A lidar mast stands on the 2 mm steel roof of a small vehicle, and the roof alone is too limp for it. Design what supports it from underneath.

Take the mast's centre as datum. Four posts end on top of the roof, each with an M8 thread, at 55 to each side and 55 fore and aft. Their screws come from below. Two cable glands pass the roof, at the centre and 45 ahead of it; their nuts below are 18 across flats. A steel cross rib runs under the roof 36 behind the centre, and its top edge is cut away 4 deep over a width of 344 for this part. The roof's flat panel ends in folds about 185 to each side.

Somebody may lean on the lidar with 200 N, 238 above the roof. Roof and rib are mild steel, and are painted once this part is in. 100 a year.

The lidar's aim depends on how little the roof tilts under the posts. A flat plate under the sheet is enough. At 4 mm it is by itself eight times as stiff as the 2 mm roof, because stiffness grows with the cube of thickness.

It measures 340 × 160 mm. The width fills the gap in the rib with 2 mm to spare at each end, so the plate can be welded to the rib and pass the mast's load on. The depth puts the edge 25 mm beyond each screw's middle, which leaves 20 mm of metal outside its hole.

A 200 N push makes 48 N m at the roof. Over posts 110 mm apart this pulls about 220 N on each of two screws, which is little for the plate.

S235 welds readily to the roof and the rib. The laser cuts four 10 mm holes, with room to align the posts, and a slot 32 wide that clears both gland nuts.

The model, in CadQuery:

```python
"""Mast foot."""

import cadquery as cq

MAST_PITCH = 110
MAST_POST = 40
MAST_FOOT_X = 170
MAST_FOOT_T = 4
DOME_GLAND = -45


def grid(dx, dy, about=(0, 0)):
    return [(about[0] + i * dx / 2, about[1] + j * dy / 2) for i in (1, -1) for j in (-1, 1)]


MAST_SCREWS = grid(MAST_PITCH, MAST_PITCH)

result = (
    cq.Workplane("XY")
    .box(2 * MAST_FOOT_X, MAST_PITCH + MAST_POST + 10, MAST_FOOT_T, centered=(True, True, False))
    .edges("|Z")
    .fillet(10)
    .cut(cq.Workplane("XY").pushPoints(MAST_SCREWS).circle(10 / 2).extrude(MAST_FOOT_T))
    .cut(
        cq.Workplane("XY")
        .center(0, DOME_GLAND / 2)
        .slot2D(-DOME_GLAND + 32, 32, 90)
        .extrude(MAST_FOOT_T)
    )
)
```
